Outer body of a ball bearing for a 20 mm shaft. Heights count from the flange end; angles run clockwise, seen from the free end.

- Outside: a flange, brazed on with copper before hardening, with a bore of 31.7 H7 up to height 7.6 mm, then a 32 H7 housing from 8 to 46 mm.
- Five rows of eight 3.175 mm balls, 72° apart, carry up to 129 N a ball between heights 8.2 and 33.8 mm. The first lies 67° from the flange's load mark.
- Balls return 22° beyond each row, centred 12.5 mm from the axis, through half turns at both ends.
- The ball cage, 26.15 mm across and 35.3 mm long, enters endwise, filled. Its five ribs, of 1.4 mm radius, are centred 12.7 mm out, 48° beyond the rows.
- At each end a split ring (29.75 mm free, 0.8 mm thick) retains the cage. Outside it snaps a seal 1.1 mm thick, with a 29.4 mm bead.
- Damp workshops; 50,000 a year.

Balls at 129 N need a hard track, so the sleeve is 100Cr6, turned from seamless tube, broached, brazed into the flange, hardened and ground. Nickel plating, tracks masked, resists rust.

The track is 20 + 2 × 3.175 = 26.35 mm across. At each end a crown of 0.02 mm over 1 mm unloads the ball, and a 15° cone leads to a 27.4 mm bore for the turns.

Return balls reach 14.09 mm from the axis; channels to 14.2 mm clear them. Their 5 mm radius is wide enough for the filled turns to pass on the way in. Keyways of 1.5 mm radius take the ribs. All ten flutes stay inside the 28.5 mm mouths, so broaches run straight through.

Each end has a 29.6 mm groove for the ring and a 29 mm groove for the seal; the ring bears on the step between them. The 31.74 mm spigot is 0.04 mm tight in the flange. The sleeve is 42 mm long.

CAD program (CadQuery, mm):

```python
"""Sleeve. The flange's load mark lies toward +Y; angles here run anticlockwise from +X, seen from the free end."""

import math
import cadquery as cq

CHAMFER = 0.5
EDGE_BREAK = 0.25
FLANGE_T = 8
FLANGE_BORE = 31.7  # H7
RECESS_DEPTH = 0.4
SLEEVE_D = 32  # LM20: goes into a seat of 32 H7
LENGTH = 42
INTERFERENCE = 0.04  # keeps the flange in its place until it is brazed
SPIGOT_LEAD = 0.1
MOUTH_D = 28.5
SEAL_RECESS = 1.3
SEAL_GROOVE_D = 29
SEAL_GROOVE_W = 1.3  # leaves the bead room to bulge
RING_GROOVE_D = 29.6
RING_GROOVE_W = 0.9
TURN_BORE_D = 27.4  # clears the balls in the turns
LEAD_IN_ANGLE = 15
CROWN, CROWN_L = 0.02, 1  # ground at each end of the track, eases the balls into load
CHANNEL_D = 28.4  # clears the returning balls
CHANNEL_R = 5  # lets the filled turns pass as the retainer goes in
KEYWAY_R = 1.5  # takes a rib of the retainer
KEY_ANGLE = -48  # from the load row
SHAFT_D = 20  # LM20: the bore inscribed in the balls, for a hardened shaft 20 g6
CIRCUITS = 5
FIRST_ROW_ANGLE = 23
BALL_D = 3.175  # 1/8 inch
BALL_PITCH = 3.2
ROW_BALLS = 8  # in each straight
TURN_R = 2.35
SEAL_T = 1.1
SPIGOT_D = FLANGE_BORE + INTERFERENCE
SPIGOT_L = FLANGE_T - RECESS_DEPTH
RUN_OUT = FLANGE_T + EDGE_BREAK  # the ground outside ends just above the flange's seat
SEAT_DEPTH = SEAL_RECESS + SEAL_T
PITCH_R = (SHAFT_D + BALL_D) / 2
ROW_L = ROW_BALLS * BALL_PITCH
RETURN_ANGLE = math.degrees(math.atan2(-2 * TURN_R, PITCH_R))
TRACK_D = SHAFT_D + 2 * BALL_D
TRACK_START = (LENGTH - ROW_L) / 2
LEAD_IN = ((TURN_BORE_D - TRACK_D) / 2 - CROWN) / math.tan(math.radians(LEAD_IN_ANGLE))
BORE_END = [
    (MOUTH_D / 2 + CHAMFER, 0),
    (MOUTH_D / 2, CHAMFER),
    (MOUTH_D / 2, SEAT_DEPTH),
    (TURN_BORE_D / 2, SEAT_DEPTH + RING_GROOVE_W),
    (TURN_BORE_D / 2, TRACK_START - CROWN_L - LEAD_IN),
    (TRACK_D / 2 + CROWN, TRACK_START - CROWN_L),
    (TRACK_D / 2, TRACK_START),
]
END_GROOVES = [
    (SEAL_GROOVE_D, SEAT_DEPTH - SEAL_GROOVE_W, SEAL_GROOVE_W),
    (RING_GROOVE_D, SEAT_DEPTH, RING_GROOVE_W),
]
FLUTES = [(CHANNEL_R, RETURN_ANGLE), (KEYWAY_R, KEY_ANGLE)]

# Outside: the spigot with its lead-in, then the housing's diameter
fit = SPIGOT_D / 2
sleeve = (
    cq.Workplane("XZ")
    .polyline([(0, 0), (fit - SPIGOT_LEAD, 0), (fit, CHAMFER), (fit, SPIGOT_L),
               (SLEEVE_D / 2, RUN_OUT), (SLEEVE_D / 2, LENGTH), (0, LENGTH)])
    .close()
    .revolve(360, (0, 0, 0), (0, 1, 0))
    .faces(">Z")
    .edges()
    .chamfer(CHAMFER)
)

# Bore: mouths, grooves, lead-ins and track
far_end = [(r, LENGTH - depth) for r, depth in reversed(BORE_END)]
bore = (
    cq.Workplane("XZ")
    .polyline([(0, 0), *BORE_END, *far_end, (0, LENGTH)])
    .close()
    .revolve(360, (0, 0, 0), (0, 1, 0))
)
sleeve = sleeve.cut(bore)
for d, depth, width in END_GROOVES:
    for z in (depth, LENGTH - depth - width):
        sleeve = sleeve.cut(cq.Workplane("XY", origin=(0, 0, z)).circle(d / 2).extrude(width))

# Return channels and keyways
for radius, angle in FLUTES:
    flutes = (
        cq.Workplane("XY")
        .polarArray(CHANNEL_D / 2 - radius, FIRST_ROW_ANGLE + angle, 360, CIRCUITS)
        .circle(radius)
        .extrude(LENGTH)
    )
    sleeve = sleeve.cut(flutes)

result = sleeve
```
